- Middle platform of a vibrating feeder: it swings across and carries the bouncing tray.
- Datum: its centre, x along the feeder, mm.
- Two leaf springs, 60 wide, carry it by vertical faces at y ±56: M3 at x ±22.5, 2 mm dowels at x ±17.5.
- Tray flexures: 14 wide, clamped over 12 along x at (±61, ±62), two M3 each, 8 apart.
- Two upright voice-coil magnets, 25 across, M4 from below, on top at (±115, 0). They must line up with coils in the tray frame within 0.1.
- A flat coil below: M3 at (±9, 0).
- Fixed portals pass through at x ±38 to ±48, y ±42, with springs and screws out to x ±53.2. The stage moves ±0.8 both ways.
- The feeder's fixed end wall stands at x 115; a pocket in it, within y ±26, reaches to x 131.
- At the tray's stop each corner loads it with 50 N, acting at x ±92; each magnet adds 19 N.
- Height for it: 7. The flexures' clamps and screw heads take 4.5 more, under a backlight fixed 12 above its underside. 1,000 a year.

The interfaces lie far apart, with two portals standing between them, so the stage is a flat plate with arms: 6 mm 6061-T6, laser-cut and anodised black.

Four ears clamp the flexures. Two fingers, 36 mm wide, reach out to the magnets. They end at x ±129, which leaves 2 mm to the floor of the end wall's pocket, 1.2 mm at full travel, and 1.5 mm of plate beyond each magnet. Fingers 1 mm longer would keep only 0.2 mm at full travel, less than a laser edge and a screwed-on wall can be out together. Two windows, 21 × 90 mm, clear the portals by 3 mm and their screws by 2.8 mm. Beside each window two strips 10 mm wide remain, and they carry an end's whole load: (100 × 57 + 19 × 80) / (2 × 10 × 6² / 6) = 60 MPa at the stop, low for this alloy.

A laser edge is too rough to locate springs or magnets. The flanks at y ±56, the 1 mm deep magnet seats and two 4 mm setting holes are therefore machined in one set-up. Pins through the setting holes line the tray frame up while the flexures are tightened. The flat coil's screws are countersunk from above.

The part in FreeCAD (millimetres):

```python
"""Upper stage, about its centre in plan; z = 0 is its underside. Its ears clamp the blades (the tray's flexures), its fingers carry the upright voice coils' magnets, and the hangers (the fixed portals) stand in its windows. Its flanks are milled for the leaf springs."""

import math
import FreeCAD as App
import Part
from FreeCAD import Vector

UP = Vector(0, 0, 1)
PITCH = {3: 0.5, 4: 0.7, 5: 0.8, 6: 1.0, 8: 1.25}
CLEARANCE = {3: 3.4, 4: 4.5, 5: 5.5, 6: 6.6, 8: 9.0}
DRILL_POINT = 140
LEAD_IN = 0.4
PRESS = 0.02
DOWEL_D = 4
DOWEL_PLAY = 0.03


def grid(xs, ys):
    return [(x, y) for x in xs for y in ys]


def both(size, middle=0.0):
    return middle - size, middle + size


def at_z(z, places):
    return [Vector(x, y, z) for x, y in places]


STAGE_THICK = 6
STAGE_GAP = 16
LOWER_HALF, HANGER_THICK, HANGER_LEG, HANGER_GAP = (48, 56), 10, 9, 3
COIL_SCREWS = grid((0,), both(9))
LEAF_WIDE = 60
LEAF_BAND = 15
LEAF_SCREWS = grid(both((LEAF_WIDE - LEAF_BAND) / 2), (STAGE_THICK / 2, STAGE_THICK * 1.5 + STAGE_GAP))
LEAF_PIN, LEAF_PIN_SUNK, LEAF_PIN_X = 2, 4, both(17.5)  # dowels, which set the flat coils' gaps
POSTS = grid(both(122), both(62))
POST_D = 10
LIFT_COILS = grid(both(115), (0,))
MAGNET_D = 25
COIL_PILOT = 1
SETTING_HOLES, FINGER_HALF = [(-103, -12), (103, 12)], 18  # in line through tray frame and upper stage, for two setting pins
BLADE_WIDE = 14
BLADE_FREE = 50
ROOT_LONG = 12
ROOT_OFF, ROOT_SCREWS = (POST_D + ROOT_LONG) / 2 + BLADE_FREE, grid((0,), both(4))


def rounded(shape, radius):
    """A plate with its upright edges rounded."""
    return shape.makeFillet(radius, [e for e in shape.Edges if e.BoundBox.ZLength > STAGE_THICK / 2])


def block(xs, ys, zs, radius=0.0):
    (x0, x1), (y0, y1), (z0, z1) = sorted(xs), sorted(ys), sorted(zs)
    box = Part.makeBox(x1 - x0, y1 - y0, z1 - z0, Vector(x0, y0, z0))
    return rounded(box, radius) if radius else box


def hole(points, out, steps):
    """Holes of (diameter, depth) corners, whose mouths look the way `out`."""
    tools = []
    for p in points:
        for (d0, top), (d1, bottom) in zip(steps, steps[1:]):
            if bottom == top:
                continue
            start = p - out * top
            if d0 == d1:
                tools.append(Part.makeCylinder(d0 / 2, bottom - top, start, -out))
            else:
                tools.append(Part.makeCone(d0 / 2, d1 / 2, bottom - top, start, -out))
    return tools


def drilled(points, out, d, depth):
    return hole(points, out, [(d, 0), (d, depth)])


def pointed(d, depth):
    return [(d, depth), (0, depth + d / 2 / math.tan(math.radians(DRILL_POINT / 2)))]


def tapped(points, out, size, depth):
    """Blind threads, with the core hole two pitches deeper."""
    core = round(size - PITCH[size], 1)
    return hole(points, out, [(size, 0), (size, depth), (core, depth), *pointed(core, depth + 2 * PITCH[size])])


def countersunk(points, out, size, depth):
    head = 2.24 * size  # ISO 10642
    return hole(points, out, [(head, 0), (CLEARANCE[size], (head - CLEARANCE[size]) / 2), (CLEARANCE[size], depth)])


def seat(points, out, d, depth):
    """A bore with a lead-in."""
    return hole(points, out, [(d + 2 * LEAD_IN, 0), (d, LEAD_IN), (d, depth)])


def placed(places, x=0.0, y=0.0, turn=0.0):
    """A hole pattern turned and moved."""
    c, s = math.cos(math.radians(turn)), math.sin(math.radians(turn))
    return [(x + c * u - s * v, y + s * u + c * v) for u, v in places]


HANGER_HALF = LEAF_WIDE / 2 + HANGER_GAP + HANGER_LEG
ROOTS = [(x - math.copysign(ROOT_OFF, x), y) for x, y in POSTS]


def quartered(quarter):
    """An outline that is symmetric about x and y, from its corners in the first quadrant."""
    half = quarter + [(-u, v) for u, v in quarter[::-1]]
    return half + [(u, -v) for u, v in half[::-1]]


def leaf_taps(reach, turns, z):
    """Threads and dowel holes for the leaves that lie on edges so far from the middle."""
    tools = []
    for turn in turns:
        out = Vector(*placed([(1, 0)], turn=turn)[0], 0)
        tools += tapped(at_z(z + STAGE_THICK / 2, placed([(reach, y) for y, _ in LEAF_SCREWS[::2]], turn=turn)), out, 3, 7)
        tools += hole(at_z(z + STAGE_THICK / 2, placed(grid((reach,), LEAF_PIN_X), turn=turn)), out, [(LEAF_PIN - PRESS, 0), *pointed(LEAF_PIN - PRESS, LEAF_PIN_SUNK + 1)])
    return tools


stock = 0.0

(x, y), flank, tip = ROOTS[-1], LOWER_HALF[1], LIFT_COILS[1][0] + MAGNET_D / 2 + 1.5  # the tip stays 1.2 off the end wall at full travel
inner, outer, ear, seat_half = x - ROOT_LONG / 2, x + ROOT_LONG / 2, y + BLADE_WIDE / 2 + 2, LEAF_WIDE / 2 + 2
quarter = [(tip, FINGER_HALF), (outer + 11, FINGER_HALF), (outer + 11, flank - 16), (outer, flank - 5), (outer, ear), (inner, ear), (inner, flank - 1)]
corners = at_z(0, quartered(quarter))
plan = Part.Face(Part.makePolygon(corners + corners[:1]))
part = rounded(plan.extrude(UP * STAGE_THICK), 2)
part = part.fuse(block(both(seat_half), both(flank + stock), (0, STAGE_THICK))).removeSplitter()

cuts = []
for way in (-1, 1):
    cuts.append(block((way * (LOWER_HALF[0] - HANGER_THICK - HANGER_GAP), way * (LOWER_HALF[0] + 8)), both(HANGER_HALF + HANGER_GAP), (0, STAGE_THICK), 3))
cuts += countersunk(at_z(STAGE_THICK, placed(COIL_SCREWS, turn=90)), UP, 3, STAGE_THICK)
cuts += drilled(at_z(STAGE_THICK, [p for root in ROOTS for p in placed(ROOT_SCREWS, *root)]), UP, CLEARANCE[3], STAGE_THICK)
cuts += seat(at_z(STAGE_THICK, LIFT_COILS), UP, MAGNET_D, COIL_PILOT)
cuts += drilled(at_z(STAGE_THICK, LIFT_COILS), UP, CLEARANCE[4], STAGE_THICK)
cuts += drilled(at_z(STAGE_THICK, SETTING_HOLES), UP, DOWEL_D + DOWEL_PLAY, STAGE_THICK)
cuts += leaf_taps(flank, [90, 270], 0)

result = part.cut(cuts).removeSplitter()
Part.show(result)
```
